Two thin plastic half-shells, each 1.4 mm thick, meet edge to edge at the widest line of a drone's body. Edges that thin can't hold each other, so something must join them from inside along the front and both sides.

- Datum: body centre on the seam plane.
- The shells' outer face is about 150 mm from the centre at the middle of a side. It curves outward toward the corners and falls away inward above and below the seam.
- Corner blocks begin at planes 178 mm out on the diagonals; stay clear of them.
- Load: up to 300 N of shear along one side's seam, from a rotor arm at full thrust.
- It is fitted to the lower half first, and must then guide the upper half on.
- -10 to 40 °C. Three per aircraft, 120 a year.

The strip has to follow a surface that curves along the seam and bends over it. Sintered nylon gives that shape directly, with no tool, and it bonds to both shells.

Its outer face is the shells' surface moved in by 1.58 mm: their 1.4 mm wall and 0.18 mm of glue. It reaches 12 mm above and 12 mm below the seam. At 180 mm long it fills most of a side and still ends short of the corner blocks. Each half of the lap is then about 12 x 180 = 2,160 mm², and 300 N loads the glue with only 0.14 MPa.

I keep it 1.2 mm thick, a little under the shell, since it only bridges a butt joint. The upper 12 mm stands proud once the strip is in the lower shell, and that edge guides the upper shell as the body closes.

The part in CadQuery (millimetres):

```python
"""Seam strip, drawn in its place at the front (-y). The origin is on the body's centre line, 388 below the seam plane."""

import math
import cadquery as cq

BELLY, SEAM = 306, 388
WALL, BOND = 1.4, 0.18  # the shells, and the glue line behind them
STRIP_L, STRIP_LAP, STRIP_T = 180, 12, 1.2  # the lap behind the seam
HULL = [  # reach and height at the middle of a side; reach, height and half width of the ridge to a corner
    (92, BELLY, 125, BELLY, 10), (103, 308, 141, 308, 13), (120, 331, 171, 327, 21), (132, 353, 200, 353.5, 27),
    (140, 370, 219, 358, 26), (146, 382, 224, 375, 27), (149.5, SEAM, 226, SEAM, 27.5), (146, 394, 224, 400, 27),
    (138, 408, 219, 412, 26), (131, 419, 196, 415, 23), (123, 425, 160, 425, 23)]
ARCH_TOP, ARCH_R = 440, 480  # the top of the body is arched from nose to tail
ARCH_OVALS = [(98, 114), (80, 98), (62, 80)]


def turned(p, angle):
    """The point p turned about the z axis."""
    c, s = math.cos(math.radians(angle)), math.sin(math.radians(angle))
    return cq.Vector(p.x * c - p.y * s, p.x * s + p.y * c, p.z)


def eased(points, closed=False):
    """The line through points with every corner cut off."""
    pairs = zip(points, points[1:] + points[:1]) if closed else zip(points, points[1:])
    cut = [a + (b - a) * f for a, b in pairs for f in (0.25, 0.75)]
    return cut if closed else [points[0], *cut[1:-1], points[-1]]


def evened(rings, count):
    """So many rings at even steps, on smooth lines that keep inside the given ones."""
    fine = list(zip(*(eased(eased(eased(eased(list(line))))) for line in zip(*rings))))
    run = [0]
    for a, b in zip(fine, fine[1:]):
        run.append(run[-1] + sum((q - p).Length for p, q in zip(a[::8], b[::8])))
    even = []
    for k in range(count - 1):
        s = run[-1] * k / (count - 1)
        i = max(n for n, r in enumerate(run) if r <= s)
        f = (s - run[i]) / (run[i + 1] - run[i])
        even.append([p + (q - p) * f for p, q in zip(fine[i], fine[i + 1])])
    return even + [list(fine[-1])]


def panelled(ring, panels=8):
    """A closed smooth line through the points, in as many lengths as the surface has panels."""
    step, twice = len(ring) // panels, ring + ring
    starts = range(step // 2 - 1, len(ring), step)

    def ways(j):
        return (twice[j - 2] - twice[j + 2] + (twice[j + 1] - twice[j - 1]) * 8) * (1 / 12)

    return cq.Wire.assembleEdges([
        cq.Edge.makeSpline(
            twice[j:j + step + 1],
            tangents=[ways(j) * 1.02, ways(j + step) * 0.98],
            parameters=list(range(step + 1)),
            scale=False,
        )
        for j in starts
    ])


def skin(rings, inset):
    """A smooth solid over rings of points, the first and last of them flat and level; inset moves its surface inward."""
    around = zip(rings[:1] + rings, rings, rings[1:] + rings[-1:])
    rings = [[p - (ring[(j + 1) % len(ring)] - ring[j - 1]).cross(after[j] - before[j]).normalized() * inset for j, p in enumerate(ring)]
             for before, ring, after in around]
    for k in (0, -1):
        level = sum(p.z for p in rings[k]) / len(rings[k])
        rings[k] = [cq.Vector(p.x, p.y, level) for p in rings[k]]
    return cq.Solid.makeLoft([panelled(ring) for ring in rings])


def arch(y):
    return ARCH_TOP - y * y / (2 * ARCH_R)


def star(side, side_z, reach, ridge_z, half):
    """A ring of the body: four hollow sides between four blunt corners."""
    shoulder, nose = (turned(cq.Vector(reach, -half * f, ridge_z), 45) for f in (1, 0.4))
    eighth = [cq.Vector(side + (shoulder.x - side) * a, shoulder.y * b, side_z + (ridge_z - side_z) * c)
              for a, b, c in ((0, 0.17, 0), (0.17, 0.52, 0.22), (0.62, 0.85, 0.8))] + [shoulder, nose]
    quarter = eighth + [cq.Vector(p.y, p.x, p.z) for p in reversed(eighth)]
    return eased([turned(p, 90 * k) for k in range(4) for p in quarter], closed=True)


def oval(a, b, z=None):
    """An oval ring at height z, or lying on the arch; its points face those of the body's rings."""
    turns = [math.radians(90 * k + t) for k in range(4) for t in (7, 19, 29, 37, 42.5, 47.5, 53, 61, 71, 83)]
    return eased([cq.Vector(a * math.cos(t), b * math.sin(t), z or arch(b * math.sin(t))) for t in turns], closed=True)


def hull(inset):
    rings = [star(*row) for row in HULL] + [oval(*half) for half in ARCH_OVALS]
    rings += [oval(52, 68, ARCH_TOP + 3), oval(44, 60, ARCH_TOP + 8)]
    return skin(evened(rings, 40), inset)


result = (
    cq.Workplane("XY")
    .box(STRIP_L, 70, 2 * STRIP_LAP)
    .translate((0, -135, SEAM))
    .intersect(cq.Workplane(obj=hull(WALL + BOND)))
    .cut(cq.Workplane(obj=hull(WALL + BOND + STRIP_T)))
)
```
